- Goes between a small robot's floor and the ball caster that carries its tail, so that the robot stands level.
- Datum: ground level under the ball. The floor's underside should be 23 mm up; the bought caster is 20 mm high.
- Caster flange: round, 25 mm across, with two ears 10 mm wide. M3 screws pass through the ears, 38 mm apart, and on through the floor.
- The driven axle is 70 mm ahead of the caster.
- Load: at most 5 N, upward. Indoors.
- One per robot, 500 a year.

What is missing is 23 − 20 = 3 mm. Without it the robot would lean back by 3/70, about 2.5 degrees. A single layer of 3 mm plywood fills the gap. If the sheet comes out 0.3 mm thin, the lean is a quarter of a degree, which nobody sees.

The outline follows the caster's flange: a 25 mm circle with two 10 mm ears, joined by 6 mm radii. The flange is then backed over its whole face, so tightening the screws can't bend the ears, and no wood shows around it. Two 3.2 mm holes, 38 mm apart, let the caster's own screws hold the pad as well.

Five newtons ask nothing of the wood. Laser cutting gives the shape in one pass, with no tool to pay for.

CAD program (build123d, mm):

```python
"""Caster pad. Its underside is at z = 0, which is 20 mm above the ground; the ball's middle is on the z axis."""

from build123d import *

SHEET = 3
M3_HOLE = 3.2
CASTER_PITCH = 38
CUP_D = 21


def caster_outline():
    """The caster's flange: round, with two ears."""
    with BuildSketch() as outline:
        Circle(CUP_D / 2 + 2)
        SlotCenterToCenter(CASTER_PITCH, 10)
        fillet(outline.vertices().filter_by(lambda v: abs(v.X) < CUP_D / 2 + 2), 6)
        with GridLocations(CASTER_PITCH, 0, 2, 1):
            Circle(M3_HOLE / 2, mode=Mode.SUBTRACT)
    return outline.sketch


with BuildPart() as pad:
    extrude(caster_outline(), amount=SHEET)

result = pad.part
```
